Background: a paper punch's handle has two channel arms. Each arm needs a pivot and, 12 mm from it, a driver that pushes a punch down. The same part should do both.

- Arm: 21.6 mm over its outer faces, walls 1.5 mm, holes 5.3 mm.
- As pivot it passes a bracket with 5.3 mm holes and carries 720 N.
- As driver it presses at mid-span on a 6.35 mm steel punch, 831 N, sliding 2.7 mm across its hard flat top.
- Pushed in from outside, where it shows and is touched.
- Held inside by a toothed spring-steel push-on washer for a 5 mm shaft, 1.3 mm high, whose teeth must bite.
- Neighbouring pins must not touch.
- Dry indoor use. 800,000 a year.

The driver's case decides the steel. With 831 N in the middle of a 20.1 mm span, a 5 mm shank sees 831 x 20.1 / 4 / 12.3 = 340 MPa, too much for mild steel. I use 23MnB4, hardened and tempered back to 22 HRC. That carries the bending and is still soft enough for the washer's teeth to bite.

At 800,000 a year the pin is cold-headed from wire, so the shape stays simple: a plain shank and a low dome head, 8.5 mm across and 2 mm high. Two heads 12 mm apart leave 3.5 mm between them. The dome has no sharp rim for fingers.

The shank is 27 mm long, which passes the 21.6 mm arm and the washer. Its end tapers by 0.6 mm in radius, to find the holes and start the washer. Bright zinc protects it and suits a visible part.

The part in CadQuery (millimetres):

```python
"""Cross pin."""

import math

import cadquery as cq

PIN_D = 5
PIN_L = 27
PIN_HEAD_D = 8.5
PIN_HEAD_H = 2
PIN_POINT = 0.6
shank = [(PIN_D / 2, 2 * PIN_POINT - PIN_L), (PIN_D / 2 - PIN_POINT, -PIN_L), (0, -PIN_L)]

rim = (PIN_HEAD_D / 2, PIN_HEAD_H / 2)
crown = PIN_HEAD_H - rim[1]
dome_r = (rim[0] ** 2 + crown**2) / (2 * crown)
dome_mid = (rim[0] / 2, PIN_HEAD_H - dome_r + math.sqrt(dome_r**2 - (rim[0] / 2) ** 2))

result = (
    cq.Workplane("XZ")
    .moveTo(0, PIN_HEAD_H)
    .threePointArc(dome_mid, rim)
    .polyline([(PIN_HEAD_D / 2, 0), (PIN_D / 2, 0), *shank], includeCurrent=True)
    .close()
    .revolve(360, (0, 0, 0), (0, 1, 0))
    .edges(cq.selectors.NearestToPointSelector((0, 0, rim[1])))
    .fillet(0.7)
)
```
